Motor drivers sit in a rack that holds most of them at one end only. This piece holds the free ends of the two rearmost drivers, which lie one above the other, and stands on the deck.

Take the deck's top and the drivers' rear face as datum. Each driver has an M4 thread in that face, at heights of 235 and 356 mm, on one vertical line. The deck has two M4 threads 18 mm behind the face, 6 mm to each side of that line. A driver weighs 1.4 kg and half of it rests here; allow for 2 g. Dry indoor use, two pieces a year.

The load is small: two half drivers at 2 g come to 28 N. What matters is reaching from the deck to two threads in one plane, so a strip of sheet with one fold does it. I use 2 mm 5052, which folds at an inside radius of 2 without cracking.

The strip is 50 wide and stands flat against the drivers' rear face, 371 high, so 13 mm of metal remains above the upper hole. The foot turns backward, away from the drivers, and is 28 long; a key reaches its two screws from above. All four holes are 4.5 for M4, which takes up the fold's tolerance.

The laser cuts outline and holes in one go. The piece is too long for our tumbler, so its edges are brushed.

The model, in CadQuery:

```python
"""Rack leg. The deck's top lies at z = 1399 and the drivers' rear face at y = 23; y points backward, and x = 0 is the line of the drivers' threads."""

import cadquery as cq

DECK_TOP = 1399
SHEET, BEND_R = 2, 2
RACK_REAR = 25
RACK_TOP = 1770
RACK_FOOT = 28
LEG_W = 50
DRIVER_SCREW_Z = 50
DRIVER_ZS = (1584, 1705)

LEG_FOOT = [(x, RACK_REAR + 16) for x in (-6, 6)]
RACK_FRONT_SCREWS = [(0, z + DRIVER_SCREW_Z) for z in DRIVER_ZS]


def make_rack_leg():
    """Holds the rear drivers' outer ends"""
    front = RACK_REAR - SHEET
    foot_top = DECK_TOP + SHEET
    return (
        cq.Workplane("YZ")
        .polyline([
            (front, DECK_TOP),
            (front + RACK_FOOT, DECK_TOP),
            (front + RACK_FOOT, foot_top),
            (RACK_REAR, foot_top),
            (RACK_REAR, RACK_TOP),
            (front, RACK_TOP),
        ])
        .close()
        .extrude(LEG_W / 2, both=True)
        .edges(cq.selectors.NearestToPointSelector((0, front, DECK_TOP)))
        .fillet(BEND_R + SHEET)
        .edges(cq.selectors.NearestToPointSelector((0, RACK_REAR, foot_top)))
        .fillet(BEND_R)
        .copyWorkplane(cq.Workplane("XZ", origin=(0, RACK_REAR, 0)))
        .pushPoints(RACK_FRONT_SCREWS)
        .circle(4.5 / 2)
        .cutBlind(SHEET)
        .copyWorkplane(cq.Workplane("XY", origin=(0, 0, foot_top)))
        .pushPoints(LEG_FOOT)
        .circle(4.5 / 2)
        .cutBlind(-SHEET)
    )


result = make_rack_leg()
```
